- Gives a small toy robot its grip on hard indoor floors.
- Rim: 22 mm across and 4 mm wide, with a 23.6 mm flange on the inner side only. The flange's outer face is the datum.
- The axle should stand 13 mm above the floor, within 0.5 mm.
- It runs through a slot in the sole. The slot is 21.2 mm long, centred under the axle, with its upper edge 9 mm below the axle. It ends 4.6 mm outward of the datum.
- Load: up to 8 N of weight, and 5 N of traction when the drive stalls.
- Speed: 183 rpm.
- It must go on by hand and stay on.
- Quantity: 200,000 a year.

Grip on smooth floors calls for soft rubber, and a closed ring can hold itself on the rim by its own stretch. Natural rubber does both, moulded in one piece.

The bore is 21.5 mm for a 22 mm rim, a stretch of about 2.3 %. A worker can roll it on by hand. The flange stops it on the inner side.

Outside it measures 26 mm when free. Stretched, it grows to a radius of about 13.2 mm, within the tolerance for the axle's height. At the slot's upper edge it then reaches √(13.2² − 9²) = 9.7 mm to each side, where the slot has 10.6.

It is 4 mm wide, the same as the rim, which leaves 0.6 mm to the slot's outer end. Both edges of the tread are bevelled, leaving 2.7 mm flat. Whether it creeps on the rim at stall has to be tested.

CAD program (build123d, mm):

```python
"""Tyre, unstretched. Z runs outward along the axle; the flange's outer face, the datum, is at Z = 1."""

from functools import cache
from build123d import *

def turned(profile, axis=Axis.Z):
    """A body of revolution from (radius, height) corners."""
    place = Plane(axis.position, z_dir=axis.direction)
    return Solid.revolve(Face(Wire.make_polygon([place.from_local_coords((r, 0, h)) for r, h in profile])), 360, axis)


def solids(shapes):
    return [s for shape in shapes if shape is not None for s in shape.solids()]


def join(*shapes):
    add(solids(shapes), clean=False)


WHEEL_D = 26
WHEEL_SPAN = (10, 15)
RIM_D = 22


@cache
def make_tyre():
    wide, r, bore = WHEEL_SPAN[1] - WHEEL_SPAN[0], WHEEL_D / 2, RIM_D / 2 - 0.25  # stretched onto the rim
    with BuildPart() as piece:
        join(turned([(bore, 1), (r - 0.5, 1), (r, 1.5), (r, wide - 0.8), (r - 0.8, wide), (bore, wide)]))
    return piece.part


result = make_tyre()
```
